Opposite its horn, each of twelve leg servos has a small ball bearing that supports the other arm of the fork. We need the piece that holds the bearing's inner ring to the servo, sixty a year.

The bearing is 8 x 12 x 3.5 mm, and its two rings meet at 10 mm diameter. The inner ring sits on a boss, on the servo's plastic back or on an aluminium piece fixed in line with it. In the boss is a socket 8.04 mm across and 1 mm deep, with an M3 thread at its centre. Taking the ring's outer face as zero, the boss's top is at -3.5 and the socket's floor at -4.5. The fork's plate, at least 1.9 mm thick, starts at zero and turns round the piece with a 10.4 mm hole.

With the robot on one leg the bearing carries about 200 N across its axis, and that has to reach the servo.

An M3 screw alone can't centre an 8 mm ring, so the cap needs a spigot. It is 7.98 mm across, passes through the ring and goes 0.8 mm into the socket. The last 0.3 mm is chamfered, so the 200 N crosses into the boss on about 0.5 × 8 = 4 mm², or 50 MPa. 6061 takes that easily; where the boss is plastic, friction under the clamped ring has to carry part of it. Steel would only add weight.

The spigot ends 0.2 mm short of the socket's floor. If it touched, the screw would clamp the cap to the servo and leave the ring loose.

The head is 9.8 mm across. That presses on the inner ring only, because the outer one starts at 10, and it leaves 0.3 mm all round to the fork's turning hole. It is 1.5 mm thick. Everything is round about one axis, so the cap is turned from bar with a 3.2 mm bore, and a 0.3 mm chamfer leads the tip in.

The part in build123d (millimetres):

```python
"""Large idler cap."""

from types import SimpleNamespace
from build123d import *

CLEAR = {2: 2.2, 2.5: 2.7, 3: 3.2}
SLIP = 0.02  # comes off a shaft in a bearing or gear
LARGE = SimpleNamespace(
    name="Large", width=40.2, core=29, head=13, body=39.5, lug_end=42, tail=48.1, face=17, cover=28, hump=(15, 30.5, 21), back=(15, 39, 20),
    lug_x=17.3, nut_rows=(-8, -30), plain_rows=(0, -19, -38), ear=(11, -45.3), ear_w=6.6, socket_row=-28.5,
    horn_d=28, horn=22, circle=22, screw=2.5, pilot=10, centre_hole=10.4, bearing=(8, 12, 3.5), cap_screw=3, torque=5.5, speed=348, stall=3.9)
CAP_HEAD, CAP_SOCKET = 1.5, 1


def race(bearing):
    """The diameter at which a bearing's two rings meet."""
    return (bearing[0] + bearing[1]) / 2


def collar(bearing):
    """The diameter of a shoulder that touches the inner ring only."""
    return race(bearing) - 0.2


def outline(points, mode=Mode.ADD):
    turning = sum(a[0] * b[1] - b[0] * a[1] for a, b in zip(points, [*points[1:], points[0]]))
    return Polygon(*(points if turning > 0 else points[::-1]), align=None, mode=mode)


def turned(*corners):
    """Half the section of a round piece, as (radius, z)."""
    with BuildSketch(Plane.XZ, mode=Mode.PRIVATE) as section:
        outline(corners)
    return section.sketch


def rims(part, *which):
    """The round edges of a turned piece at these (radius, z)."""
    return [e for e in part.edges().filter_by(GeomType.CIRCLE) if any(abs(e.radius - r) < 0.005 and abs(e.arc_center.Z - z) < 0.005 for r, z in which)]


servo = LARGE

bore, _, width = servo.bearing
hole, r, head, tip = CLEAR[servo.cap_screw] / 2, (bore - SLIP) / 2, collar(servo.bearing) / 2, 0.2 - width - CAP_SOCKET
with BuildPart() as cap:
    revolve(turned((hole, tip), (r, tip), (r, 0), (head, 0), (head, CAP_HEAD), (hole, CAP_HEAD)), Axis.Z)
    chamfer(rims(cap, (r, tip)), 0.3)

result = cap.part
```
